This part keeps a reducer's wave generator on its motor shaft in the shoulder of a robot. The shaft is 14 mm in diameter with an M5 thread in its end. The generator's hub is 22 mm outside, and its end stands 0.2 mm beyond the shaft's. The part goes in from above through a 21 mm hole in the reducer's output, and so does its screw. It turns with the shaft at up to 3,000 rpm in grease and holds a light axial push, estimated at under 100 N. One is needed per robot, 200 a year.

It is a plain disc, laser-cut from 3 mm DC01 and blackened, which is enough in grease.

The diameter lies between two limits. It must pass the 21 mm hole and still cover the hub round the 14 mm shaft. At 20 mm it passes with 0.5 mm all round and bears on a ring 3 mm wide. The middle hole is 5.5 mm for the M5 screw.

The hub stands 0.2 mm proud, so the screw clamps the hub and not the shaft's end. At 3 mm the disc bridges the small span between screw head and hub without dishing noticeably. Being round and flat, it can go in either way up and needs no balancing.

The part in FreeCAD (millimetres):

```python
"""Shoulder end washer."""

import FreeCAD as App
import Part
from FreeCAD import Vector

SHEET = 3
THREADS = {3: (0.5, 3.4), 4: (0.7, 4.5), 5: (0.8, 5.5), 12: (1.75, 13.5)}
MOTOR_200 = {"end_m": 5}
SHOULDER = {"motor": MOTOR_200, "washer": 20}


def clear(m):
    return THREADS[m][1] / 2


joint = SHOULDER

washer = Part.makeCylinder(joint["washer"] / 2, SHEET)
hole = Part.makeCylinder(clear(joint["motor"]["end_m"]), SHEET + 2, Vector(0, 0, -1))
washer = washer.cut(hole)

result = washer
Part.show(result)
```
